Twelve small magnets in a drone motor's rotor need a ring behind them that closes their magnetic circuit and holds them against spin. Heights start at the rotor cap's lip: the ring stands on that lip and is centred by a 9.72 mm spigot, 1.1 mm high, while the magnets lie inside it from 0.5 to 4.0 mm, each 2 mm wide, 0.028 g, with its outer face at 4.83 mm radius and about 1.05 T through it. A propeller hub with an 11.1 mm bore closes round the outside, the free speed reaches 65,000 rpm in damp indoor and garden air, and we need 200,000 rings a year.

The ring has to carry flux, so it is steel, and a free-cutting grade because it is a plain turned part. Turning and boring in one chucking keeps the wall even, which helps balance.

The wall is the real choice. Half of each magnet's flux turns each way round the ring, so a 0.65 mm wall carries 1.05 × 1.0 / 0.65 = 1.6 T, short of saturation. With the 9.7 mm bore that makes 11 mm outside, just inside the propeller's hub.

It is 4 mm high, so it covers the magnets to their upper ends. The bore is 0.02 mm tight on the spigot, and a chamfer 0.3 mm long and only 0.07 mm deep starts the press without thinning the wall much.

At 65,000 rpm each magnet pushes outward with about 6 N. Together with the ring's own weight that makes some 14 MPa of hoop stress, so spin doesn't decide the wall; the press fit strains the ring more. Blackening gives light protection from rust.

The model, in CadQuery:

```python
"""Flux ring. Its foot, which stands on the cap's lip, is at z = 9.7 mm, so heights above the lip start there."""

import cadquery as cq

LEAD_IN, LEAD_TAPER = 0.3, 0.07  # fits start with a chamfer this long: at 45 degrees, or only this deep on thin metal walls
BELL_D = 11
BELL_BORE = 9.7
BELL_TOP = 13.7
CAP_Z = 9.4
CAP_LIP = 0.3

low, bore = CAP_Z + CAP_LIP, BELL_BORE / 2

# corners of radius and height, turned about the z axis
result = (
    cq.Workplane("XZ")
    .polyline([(bore + LEAD_TAPER, low), (BELL_D / 2, low), (BELL_D / 2, BELL_TOP), (bore, BELL_TOP), (bore, low + LEAD_IN)])
    .close()
    .revolve(360, (0, 0, 0), (0, 1, 0))
)
```
